A lift screw, 12 mm across, slides down through a turning nut. If it overruns, a rubber ring near its top, 20 mm outside and 11.6 inside, must land on something fixed rather than on the nut. Design that landing.

Datum: the screw's axis, on the deck. The nut and its pulley reach 18 mm above the deck, and the pulley with its belt is 44 mm across. The belt leaves to the rear. Under all this the deck has an opening, from y = -30.5 to y = 30.5. The rubber must land at a height of 25 mm. M4 threads in the deck lie at x = ±10, y = ±34.5. An upright rod of 3 mm slides up and down at x = 21.5, y = 16.

The blow is about 1.5 kN (estimated). Two motor bridges, 46 mm long, stand on the same deck with the same height and screw spacing across. 600 robots a year, one each.

The landing must straddle a turning nut and leave the belt's way open, which makes it a hat with open ends. The two motor bridges need the same span and height, so one 6063 extrusion serves all three, about 79 m a year. This one is sawn to 39 mm, then faced, drilled and anodised.

The legs stand 50 mm apart, 3 mm clear of the belt on each side. The web is 5 mm thick, and its underside is 2 mm above the nut. A 13.5 mm hole passes the screw but not the rubber.

Beside that hole 25.5 mm of web remains. If the legs gave no restraint, the stress would be 750 N × 22 mm / 106 mm³ = 155 MPa, under the alloy's 170. The legs do restrain it, so the true value is lower.

The legs stand over the deck's opening, their middles 3.5 mm in from its edges, and the screwed feet carry them. That bends each foot with 750 N × 3.5 mm / 104 mm³ = 25 MPa and pulls on each screw with about 330 N, which both bear easily.

The front ends at x = 17, 3 mm short of the rod.

CAD program (build123d, mm):

```python
"""Stop bridge. Stands still over the turning ball nut, and takes the screw's buffer below the end of the stroke; its front ends short of the guide rod"""

import math
from build123d import *

CLEAR = {2.5: 2.9, 3: 3.4, 4: 4.5, 5: 5.5, 6: 6.6, 8: 9}  # ISO 273, medium
DRILL_POINT = 140


def corners(x, y, centre=(0, 0)):
    return [(centre[0] + i * x, centre[1] + j * y) for i, j in ((1, 1), (-1, 1), (-1, -1), (1, -1))]


SCREW_D = 12
BRIDGE_W, BRIDGE_H, BRIDGE_GAP, BRIDGE_LEG, BRIDGE_FOOT, BRIDGE_WEB, BRIDGE_SCREW_Y = 77, 25, 50, 4, 4, 5, 34.5  # one hat section for all three bridges
STOP_BRIDGE_ENDS = (-22, 17)
STOP_BRIDGE_SCREWS = corners(10, BRIDGE_SCREW_Y)


def top(z, points):
    return [Pos(x, y, z) for x, y in points]


def under(z, points):
    return [Pos(x, y, z) * Rot(180, 0, 0) for x, y in points]


def holes(places, *steps, point=False, lead_in=0):
    """Stepped holes (diameter, depth) that go in against each place's z axis."""
    profile, depth = [(0, 0)], 0
    for diameter, to in steps:
        profile += [(diameter / 2, -depth), (diameter / 2, -to)]
        depth = to
    if lead_in:
        profile[1:2] = [(steps[0][0] / 2 + lead_in, 0), (steps[0][0] / 2, -lead_in)]
    profile.append((0, -depth - point * steps[-1][0] / 2 / math.tan(math.radians(DRILL_POINT / 2))))
    cutter = Solid.revolve(Face(Wire.make_polygon([(r, 0, z) for r, z in profile])), 360, Axis.Z)
    with Locations(*places):
        add(cutter, mode=Mode.SUBTRACT)


def bridge_section(stock=0):
    """A hat section with its feet on y = 0; the stock lies under the feet and on the web."""
    inside, outside = BRIDGE_GAP / 2, BRIDGE_GAP / 2 + BRIDGE_LEG
    half = [(inside, BRIDGE_H - BRIDGE_WEB), (inside, -stock), (BRIDGE_W / 2, -stock), (BRIDGE_W / 2, BRIDGE_FOOT), (outside, BRIDGE_FOOT), (outside, BRIDGE_H + stock)]
    with BuildSketch() as section:
        Polygon(*half, *[(-x, y) for x, y in half[::-1]], align=None)
        fillet([vertex for vertex in section.vertices() if 0 < vertex.Y < BRIDGE_H], 0.8)
    return section.sketch


rear, front = STOP_BRIDGE_ENDS
with BuildPart() as part:
    extrude(Plane.YZ.offset(rear) * bridge_section(), amount=front - rear, dir=(1, 0, 0))
    holes(top(BRIDGE_H, [(0, 0)]), (SCREW_D + 1.5, BRIDGE_WEB))
    holes(under(0, STOP_BRIDGE_SCREWS), (CLEAR[4], BRIDGE_FOOT))

result = part.part
```
